Design the piston for the lift of a small gripper. It stands still on its rod while a 16 mm bore travels 25 mm over it. At 0.7 MPa it takes 141 N on the front and 121 N on the rod side.

Take the rod-side end face as zero, with the front ahead of it. The rod is ground to 5.96 mm and should be centred over its last 4 mm; beyond that is an M4 stud 7 mm long. The cylinder's end plug comes to 24 mm ahead of zero. Air enters beside it, so leave at least 1.5 mm free.

Behind zero lies a 12 mm polyurethane buffer, 2.5 mm thick. At full travel it is squeezed between this piston and an 11 mm gland nose. Use our stock O-ring, 13 x 1.5, and split PTFE ring, 13 x 16 x 3. During assembly a tool can reach the piston only from the front. Quantity: 1,000 a year.

Only the PTFE ring and the O-ring should touch the bore, so the skirt is 15.7 mm across, 0.15 mm clear all round. It is turned from 6061-T6 and anodised. The O-ring's groove is 1.3 mm deep from the bore, which squeezes the 1.5 mm cord by 13 %: enough to seal without much drag.

The 22 mm length is filled from both ends. At the rear are the 6 mm pilot bore and the M4 thread. In the crown is a 4 mm hexagon socket, 3.5 mm deep, because the front is the only side a key can reach. About 2.5 mm of solid metal stays between the two holes, so no air leaks through. The crown ends 2 mm short of the plug.

Behind the 11 mm skirt the piston steps down to an 11 mm hub. That matches the gland's nose, so the buffer is squeezed between two equal faces.

The part in build123d (millimetres):

```python
"""Lift piston."""

from math import radians, tan
from build123d import *

LEAD = 0.3  # lead-in of seats, spigots and shaft ends
DEBURR = 0.1  # mouths of threads and of holes near an edge
DRILL_POINT = 140
PITCH = {2.5: 0.45, 3: 0.5, 4: 0.7, 5: 0.8}
BODY_L = 66.5
BUFFER_T = 2.5
MOVING_GROOVE_DEPTH = 1.3
MOVING_GROOVE_W = 2
ROD = 6
STUD = 4
STUD_THREAD = 8.5
ROD_PILOT_L = 4  # the ground rod centres its piston
KEY, KEY_DEPTH, KEY_DRILL_D, KEY_DRILLED = 4, 3.5, 4.1, 4.5  # socket for a hexagon key in the crown
PISTON_PLAY, PISTON_LAND = 0.3, 2  # only the wear ring and the seal touch the bore
WEAR_RING_W = 3
WEAR_RING_DEPTH = 1.5
SEAL_FROM_HUB = PISTON_LAND + MOVING_GROOVE_W / 2
WEAR_RING_FROM_HUB = 2 * PISTON_LAND + MOVING_GROOVE_W + WEAR_RING_W / 2
LIFT_BORE, LIFT_STROKE = 16, 25
LIFT_GLAND_L = 11.5
LIFT_GLAND_NOSE_D = 11
LIFT_PISTON_X, LIFT_SKIRT_L, LIFT_HUB_D = 5.5, 11, LIFT_GLAND_NOSE_D  # the buffer lies between two like faces
LIFT_HUB_X = BODY_L - LIFT_GLAND_L - LIFT_STROKE - BUFFER_T
LIFT_PISTON_L = LIFT_HUB_X - LIFT_PISTON_X
BELOW = (Align.CENTER, Align.CENTER, Align.MAX)


def facing_back(z):
    return Plane.XY.offset(z)


def facing_front(z):
    """A face that looks toward the front, with y still upward."""
    return Plane((0, 0, z), x_dir=(-1, 0, 0), z_dir=(0, 0, -1))


def drilled_depth(size, thread):
    return thread + 1.5 * PITCH[size] + DEBURR


def drill_point(d, depth):
    with Locations((0, 0, -depth)):
        Cone(0, d / 2, d / 2 / tan(radians(DRILL_POINT / 2)), align=BELOW, mode=Mode.SUBTRACT)


def seat(d, depth, lead=LEAD, angle=90):
    """A flat-bottomed hole with a lead-in."""
    Cylinder(d / 2, depth, align=BELOW, mode=Mode.SUBTRACT)
    Cone(d / 2, d / 2 + lead, lead / tan(radians(angle / 2)), align=BELOW, mode=Mode.SUBTRACT)


def tapped_hole(size, thread):
    core, depth = size - PITCH[size], drilled_depth(size, thread)
    seat(size, thread, DEBURR)
    Cylinder(core / 2, depth, align=BELOW, mode=Mode.SUBTRACT)
    drill_point(core, depth)


def hex_socket(across_flats, top, depth):
    with BuildSketch(Plane.XY.offset(top)) as socket:
        RegularPolygon(across_flats / 2, 6, major_radius=False)
    extrude(socket.sketch, -depth, mode=Mode.SUBTRACT)


def groove(z, width, inner_d, outer_d):
    with BuildSketch(Plane.XZ) as section:
        with Locations(((inner_d + outer_d) / 4, z)):
            Rectangle((outer_d - inner_d) / 2, width)
    revolve(section.sketch, Axis.Z, mode=Mode.SUBTRACT)


def turned(*steps):
    """Half section of a stepped piece from (diameter, from z, to z); every outside corner has a lead-in."""
    corners = [(0, steps[0][1])] + [(d / 2, z) for d, *ends in steps for z in ends] + [(0, steps[-1][2])]
    sizes = [0, *(step[0] for step in steps), 0]
    outside = [(d / 2, z) for i, (d, *ends) in enumerate(steps) for z, next_to in zip(ends, sizes[i:i + 3:2]) if d > next_to]
    with BuildSketch() as section:
        Polygon(*corners, align=None)
        chamfer([v for v in section.vertices() if any((Vector(v) - Vector(c)).length < 1e-6 for c in outside)], LEAD)
    return Plane.XZ * section.sketch


def piston_with_hub(bore, hub_d, skirt_l, length):
    """From its crown at z = 0."""
    revolve(turned((bore - PISTON_PLAY, 0, skirt_l), (hub_d, skirt_l, length)), Axis.Z)
    groove(skirt_l - WEAR_RING_FROM_HUB, WEAR_RING_W, bore - 2 * WEAR_RING_DEPTH, bore)
    groove(skirt_l - SEAL_FROM_HUB, MOVING_GROOVE_W, bore - 2 * MOVING_GROOVE_DEPTH, bore)
    with Locations(facing_front(0)):
        seat(KEY_DRILL_D, KEY_DRILLED)
        drill_point(KEY_DRILL_D, KEY_DRILLED)
    hex_socket(KEY, KEY_DEPTH, KEY_DEPTH)
    with Locations(facing_back(length)):
        seat(ROD, ROD_PILOT_L)
    with Locations(facing_back(length - ROD_PILOT_L)):
        tapped_hole(STUD, STUD_THREAD)


with BuildPart() as piston:
    piston_with_hub(LIFT_BORE, LIFT_HUB_D, LIFT_SKIRT_L, LIFT_PISTON_L)

result = piston.part
```
